- Part of an adhesive foot: when the foot is pressed against tissue, this piece passes the light force, about 0.02 N, to the pad and lets it settle level.
- Datum: the centre of the foot plate, at the height of its rim. The plate is 14 mm square and sunk inside a 12 mm square, so only the rim supports anything.
- A post, 5 mm across, rises 3 mm at the centre, with a soft disc of the same width on top.
- The pad's facing, 14 mm square, lies 5 mm above the rim. It can shift 0.6 mm sideways on the disc, and nothing may hinder that.
- Pulling loads go through the disc and should bypass this piece.
- Water nearby; twenty a year.

The piece has to press but not pull, so it lies loose on the rim and is fixed to the facing only. Closed-cell foam of the softest grade, with a modulus of about 0.05 MPa, is soft enough to let the pad level itself under a small force. Open cells won't do beside water: this piece could soak up 0.6 g, which weighs 0.006 N, nearly a third of the force that it has to pass on. At twenty a year it is cut from sheet, with no die.

It is 5 mm thick and fills the space between rim and facing. At 13 mm square it rests on the rim by 0.5 mm a side and stays 0.5 mm inside the facing's edge. The hole is 7 mm, which leaves 1 mm round the post and disc, enough for the 0.6 mm shift. The corners have a 0.5 mm radius.

The model, in FreeCAD:

```python
"""Sponge. It spreads the press-on force over the facing."""

import FreeCAD as App
import Part
from FreeCAD import Vector

SPONGE_SIDE = 13
SPONGE_THICK = 5
SOFT_CORNER = 0.5
SPONGE_HOLE = 7

block = Part.makeBox(
    SPONGE_SIDE,
    SPONGE_SIDE,
    SPONGE_THICK,
    Vector(-SPONGE_SIDE / 2, -SPONGE_SIDE / 2, 0),
)
upright_edges = [e for e in block.Edges if e.BoundBox.ZLength > SPONGE_THICK / 2]
block = block.makeFillet(SOFT_CORNER, upright_edges)

# Room for post and disc, with 1 mm to shear in
hole = Part.makeCylinder(SPONGE_HOLE / 2, SPONGE_THICK + 2, Vector(0, 0, -1))
sponge = block.cut(hole)

result = sponge
Part.show(result)
```
